The fixed middle panel of a drop-leaf table, 26 mm thick when finished, needs an inner board 254 mm wide (x) and 700 mm long (y) that carries up to 1,000 N from above and keeps its size in homes that go from dry to damp. Solid wood strips are glued all round it by tongues on its mid-plane, 7.8 mm thick and 8 mm long, and a 0.5 mm skin covers each face. Seen from above, from the board's centre, 4 mm screws enter the finished panel from below by 21 mm at (−8.2, −126.9), (34.8, −25.6), (87.9, 99.6), (111.8, 89.4), (105.8, −1.5) and (41.5, −148.0), a pin head 16 mm across and 3 mm high stands up into it at (78.3, 30.9), all of these repeat after a half turn, and 2,000 boards are needed a year.

The board must not move with the seasons, because strips are glued across its ends as well as along its sides. A solid board would swell across its width and strain those joints, so I use plywood, 25 mm thick to leave room for the two skins.

An 8 mm groove runs round all four edges. It takes a third of the thickness and leaves 8.5 mm of wood on either side. It is 8.5 mm deep for an 8 mm tongue, so glue has somewhere to go.

The holes are routed from below once the panel is glued. The screw pilots are 2.8 mm across and go 21.5 mm into the board, which keeps them 4 mm short of the finished top face. Each pin head gets a 20 mm recess, 3 mm deep in the board and 3.5 mm with the skin, so the head never pushes on the top.

The model, in CadQuery:

```python
"""Centre core."""

import cadquery as cq

TOP_L = 780  # along the hinges
CENTRE_W = 310
CORE_T = 25
VENEER_T = 0.5  # on both faces, so that a top stays flat
LIP_W = 28
END_LIP_W = 40  # under the veneer
TONGUE = 8
GROOVE_DEPTH = 8.5
SKEW = 23  # the pin heads and screws are turned so far clockwise, seen from above
PIVOT = (60, 59)  # a pin head, before the turn by SKEW
HEAD_ROOM_D, HEAD_ROOM = 20, 3.5  # in the centre top, which shuts the pins in
FLANGE_HOLES = [(42, -120), (42, -10), (42, 126), (68, 126), (98, 40), (96, -120)]  # screws, before the turn by SKEW
PILOT_D, PILOT_DEPTH = 2.8, 22
TOP_T = CORE_T + 2 * VENEER_T
CORE_L = TOP_L - 2 * END_LIP_W
CENTRE_CORE_W = CENTRE_W - 2 * LIP_W
SIDES = [1, -1]


def bores(places, d, depth):
    """Drills that go into the wood at each place, from the underside of the top."""
    return (
        cq.Workplane("XY", origin=(0, 0, -TOP_T / 2))
        .transformed(rotate=(0, 0, -SKEW))
        .pushPoints([(side * x, side * y) for side in SIDES for x, y in places])
        .circle(d / 2)
        .extrude(depth)
    )


width = CENTRE_CORE_W

groove = (
    cq.Workplane("XY")
    .rect(width, CORE_L)
    .rect(width - 2 * GROOVE_DEPTH, CORE_L - 2 * GROOVE_DEPTH)
    .extrude(TONGUE / 2, both=True)
)

result = (
    cq.Workplane("XY")
    .box(width, CORE_L, CORE_T)
    .cut(bores(FLANGE_HOLES, PILOT_D, PILOT_DEPTH))
    .cut(bores([PIVOT], HEAD_ROOM_D, HEAD_ROOM))
    .cut(groove)
)
```
